- Foot of a hand-turned jack that raises and lowers a bar with four sprung wheels, which hold wood down.
- Datum: the flat top of a steel beam, and the jack's upright centre line.
- It stands between two plastic chain guides, 50 mm apart and 44 mm high.
- Two upright 16 mm posts stand on it, 55 mm to either side of the centre. They are fitted before it goes on the beam.
- The jack's screw turns in it at the centre. The screw has a journal of 9.95 x 8 mm under a 16 mm shoulder.
- The bar is 30 mm wide and reaches far past the jack on both sides. At its lowest setting it must come to rest 10 mm above the beam, on this part.
- Loads: bar and wheels weigh about 20 kg, or 200 N on the screw. The wheels push the posts up with at most 240 N.
- Glue drips. 120 a year.

The bar's lowest position sets the thickness: a 10 mm plate is foot and lower stop in one. It is laser-cut from S235, 194 x 46 mm, which leaves 2 mm to each chain guide, and blackened.

No screw head may stand out on either face. The posts' M8 screws are countersunk from below, because the plate lies flat on the beam. The two M8 screws into the beam are countersunk from above, because the bar comes down over them. These sit 82 mm from the centre, outside the posts, so they can be driven with the posts in place.

The centre hole is reamed to 10 mm to guide the screw. The journal ends 2 mm above the beam, so the weight rests on the shoulder.

Uplift hardly bends the plate: 120 N x 27 mm at a post's countersink gives about 7 MPa.

The model, in build123d:

```python
"""Jack base."""

from build123d import *

RIGHT = (1, 0, 0)
REAR = (0, 1, 0)
UP = (0, 0, 1)
DOWN = (0, 0, -1)
CUT = Mode.SUBTRACT
CLEAR = {4: 4.5, 5: 5.5, 6: 6.6, 8: 9, 10: 11, 12: 13.5}  # ISO 273 clearance holes
BASE_W = 46
BASE_T = 10
JACK_POSTS = (-55, 55)
JACK_BASE_SCREWS = (-82, 82)


def block(x0, x1, y0, y1, z0, z1, mode=Mode.ADD):
    with Locations(((x0 + x1) / 2, (y0 + y1) / 2, (z0 + z1) / 2)):
        Box(abs(x1 - x0), abs(y1 - y0), abs(z1 - z0), mode=mode)


def seat(point, way):
    """A place whose z points that way; its x stays along the machine where it can."""
    return Plane(point, x_dir=REAR if way[0] else RIGHT, z_dir=way).location


def seats(points, way):
    return [seat(point, way) for point in points]


def bosses(points, way, d, length, mode=Mode.ADD):
    if points:
        with Locations(*seats(points, way)):
            Cylinder(d / 2, length, align=(Align.CENTER, Align.CENTER, Align.MIN), mode=mode)


def drill(points, way, d, depth):
    bosses(points, way, d, depth, CUT)


def countersink(points, way, m, depth):
    """Clearance holes for ISO 10642 heads."""
    drill(points, way, CLEAR[m], depth)
    with Locations(*seats(points, way)):
        Cone(1.12 * m, m / 2, 0.62 * m, align=(Align.CENTER, Align.CENTER, Align.MIN), mode=CUT)


with BuildPart() as part:
    block(-97, 97, -BASE_W / 2, BASE_W / 2, 0, BASE_T)
    drill([(0, 0, 0)], UP, 10, BASE_T)
    countersink([(x, 0, 0) for x in JACK_POSTS], UP, 8, BASE_T)
    countersink([(x, 0, BASE_T) for x in JACK_BASE_SCREWS], DOWN, 8, BASE_T)

result = part.part
```
